If the controls fail, a lifting mast must be caught at each end of its stroke by a rubber buffer. Design the arm that carries the buffer out from a 19 mm thick steel carriage plate. Measured from the plate's front face, the buffer's axis is 131.5 mm out and parallel to the plate. The buffer is 40 mm across and 25 mm high, with an M8 stud 16 mm long. A 40 mm wide stop on the mast, its middle 134.5 mm out from the plate's front face, strikes it flat and may crush it by half. The mast's side passes 32.5 mm to one side of the buffer's axis, and a bar on the mast passes 154 mm in front of the plate. A runaway puts about 20 kN on the buffer, by estimate. Each machine has two arms, so 80 a year.

Twenty kilonewtons on a long lever calls for a solid block, so the arm is milled from bright S235 bar and blackened.

It is 151 mm long, 3 mm short of the passing bar, and 55 mm wide, which leaves 5 mm to the mast. The root is 60 mm high. The last 57 mm is cut down to a nose 25 mm thick, and the buffer stands in that step. The stop can then sink beside the root with about 20 mm to spare.

The nose is loaded 37.5 mm from its root: 20,000 x 37.5 / (55 x 25² / 6) = 131 MPa. S235 yields at 235, which leaves something for the peak of the blow.

Four M10 threads, 30 mm deep on 28 x 32 mm, take screws from behind the plate. The upper pair sees about 26 kN a screw, so they must be grade 10.9. The M8 thread goes right through the nose.

The model, in build123d:

```python
"""Buffer arm."""

from build123d import *

UP = (0, 0, 1)
LEFT = (-1, 0, 0)
RIGHT = (1, 0, 0)
BACK = (0, 1, 0)
CUT = Mode.SUBTRACT
BEAM = (200, 300, 8)
BEAM_Y = 380
BEAM_FACE = BEAM_Y - BEAM[0] / 2
BLOCK = (70, 84, 36, 57, 45, 8)
PAD_T = 15.5
CAR_T = 19
CAR_BACK = BEAM_FACE - PAD_T - BLOCK[2]
CAR_FRONT = CAR_BACK - CAR_T
ARM = (55, 151, 60)
ARM_NOSE = (57, 25)
ARM_BOLTS = (28, 32)
Z_BUFFER_Y = 78


def at(x=0, y=0, z=0, way=UP, across=None):
    """A place whose z axis points along way and whose x axis points along across."""
    return Plane((x, y, z), across or (BACK if way[0] else RIGHT), way).location


def both(size):
    return (-size / 2, size / 2)


def four(a, b):
    return [(u, v) for u in both(a) for v in both(b)]


def on(place, points, z=0):
    return [place * Pos(u, v, z) for u, v in points]


def block(xs, ys, zs, mode=Mode.ADD):
    with Locations((sum(xs) / 2, sum(ys) / 2, sum(zs) / 2)):
        Box(abs(xs[1] - xs[0]), abs(ys[1] - ys[0]), abs(zs[1] - zs[0]), mode=mode)


def bosses(d, length, places, mode=Mode.ADD):
    with Locations(*places):
        Cylinder(d / 2, length, align=(Align.CENTER, Align.CENTER, Align.MIN), mode=mode)


def holes(d, depth, places):
    bosses(d, depth, [p * Pos(0, 0, -depth) for p in places], CUT)


w, length, h = ARM
with BuildPart() as part:
    block((0, length), both(w), (0, h))
    block((length - ARM_NOSE[0], length), both(w), (ARM_NOSE[1], h), CUT)
    holes(8, ARM_NOSE[1], [at(CAR_FRONT - Z_BUFFER_Y, 0, ARM_NOSE[1])])
    holes(10, 30, on(at(0, 0, h / 2, LEFT), four(*ARM_BOLTS)))

result = part.part
```
